A 2 kg circuit breaker has to stand with its mounting face 80 mm in front of the back panel of a starter drawer. Take the datum on the panel, with x along the breaker's 152 mm length and y across its 105 mm width. The panel offers M5 threads at (0, -66.5), (-45, 66.5) and (45, 66.5); the breaker takes four M4 screws from the front, on a 114 × 35 mm pattern centred on (-5, 0). An insulating bush 19.5 mm in diameter rises 22 mm from the panel at (-73.5, 30.8), and its 4.5 mm cable must get out toward negative x. Other gear begins at x = 76. A hand pushes the breaker's handle with up to 100 N along x, 148 mm in front of the mounting face. The drawer is used indoors, and 2,000 platforms are needed a year.

The push is the load that counts: 100 N at 228 mm from the panel is about 23 N·m. Four loose spacers would take it in bending. I fold one hat from 1.5 mm DC01 steel, 142 mm long and 115 mm across the top, with legs that run along x. They take the push in the plane of the sheet, where it is stiff.

The hat is open at both ends, so the bush stands partly under its edge and the cable leaves freely.

Feet 18 mm wide turn outward, where a driver reaches their three bolts from the front through 5.5 mm holes. The breaker's four M4 holes are drawn and tapped downward, so nobody has to hold nuts under the top. The blank is turret punched, folded and painted, with threads and bolt seats masked.

The part in CadQuery (millimetres):

```python
"""Platform."""

import cadquery as cq

T, R = 1.5, 1.5  # thickness, inside bend radius
CLEAR_5 = 5.5
COLLAR_H = 1.3  # of a hole that is drawn out and tapped
PAN_Z = 50
PLATFORM_X, PLATFORM_W, PLATFORM_Y, PLATFORM_L, PLATFORM_H, FOOT, FOOT_PITCH = -14, 142, 29, 115, 80, 18, 90
POLE = 35
BREAKER_AT = cq.Vector(-19, PLATFORM_Y + PLATFORM_L / 2, PAN_Z + PLATFORM_H)
MOUNT_PITCH = 114
Z = cq.Vector(0, 0, 1)


def corners(centre, dx, dy):
    return [centre + cq.Vector(i * dx / 2, j * dy / 2, 0) for i in (-1, 1) for j in (-1, 1)]


PLATFORM_BOLTS = [
    cq.Vector(PLATFORM_X + x, BREAKER_AT.y + side * (PLATFORM_L + FOOT) / 2, PAN_Z)
    for x, side in ((0, -1), (-FOOT_PITCH / 2, 1), (FOOT_PITCH / 2, 1))
]
BREAKER_SCREWS = corners(BREAKER_AT, MOUNT_PITCH, POLE)


def at_bend(edge, heights):
    """Whether an edge along the sheet is a bend's corner at one of the heights, not an end of a foot."""
    c = edge.Center()
    return abs(c.y) < PLATFORM_L / 2 + T and any(abs(c.z - h) < 0.01 for h in heights)


origin = cq.Vector(PLATFORM_X, BREAKER_AT.y, PAN_Z)

half = [
    (PLATFORM_L / 2 - T, PLATFORM_H - T),
    (PLATFORM_L / 2 - T, 0),
    (PLATFORM_L / 2 + FOOT, 0),
    (PLATFORM_L / 2 + FOOT, T),
    (PLATFORM_L / 2, T),
    (PLATFORM_L / 2, PLATFORM_H),
]
platform = (
    cq.Workplane("YZ")
    .polyline(half + [(-y, z) for y, z in half[::-1]])
    .close()
    .extrude(PLATFORM_W / 2, both=True)
)

# inside, then outside of the bends
platform = platform.edges("|X").filter(lambda e: at_bend(e, (T, PLATFORM_H - T))).fillet(R)
platform = platform.edges("|X").filter(lambda e: at_bend(e, (0, PLATFORM_H))).fillet(R + T)

# holes drawn out to collars and tapped
collars = (
    cq.Workplane("XY")
    .pushPoints([p - origin - Z * T for p in BREAKER_SCREWS])
    .circle((4 + T) / 2)
    .extrude(-COLLAR_H)
)
platform = (
    platform.union(collars)
    .copyWorkplane(cq.Workplane("XY"))
    .pushPoints([p - origin for p in BREAKER_SCREWS])
    .hole(4)
    .copyWorkplane(cq.Workplane("XY"))
    .pushPoints([p - origin + Z * T for p in PLATFORM_BOLTS])
    .hole(CLEAR_5)
)

result = platform
```
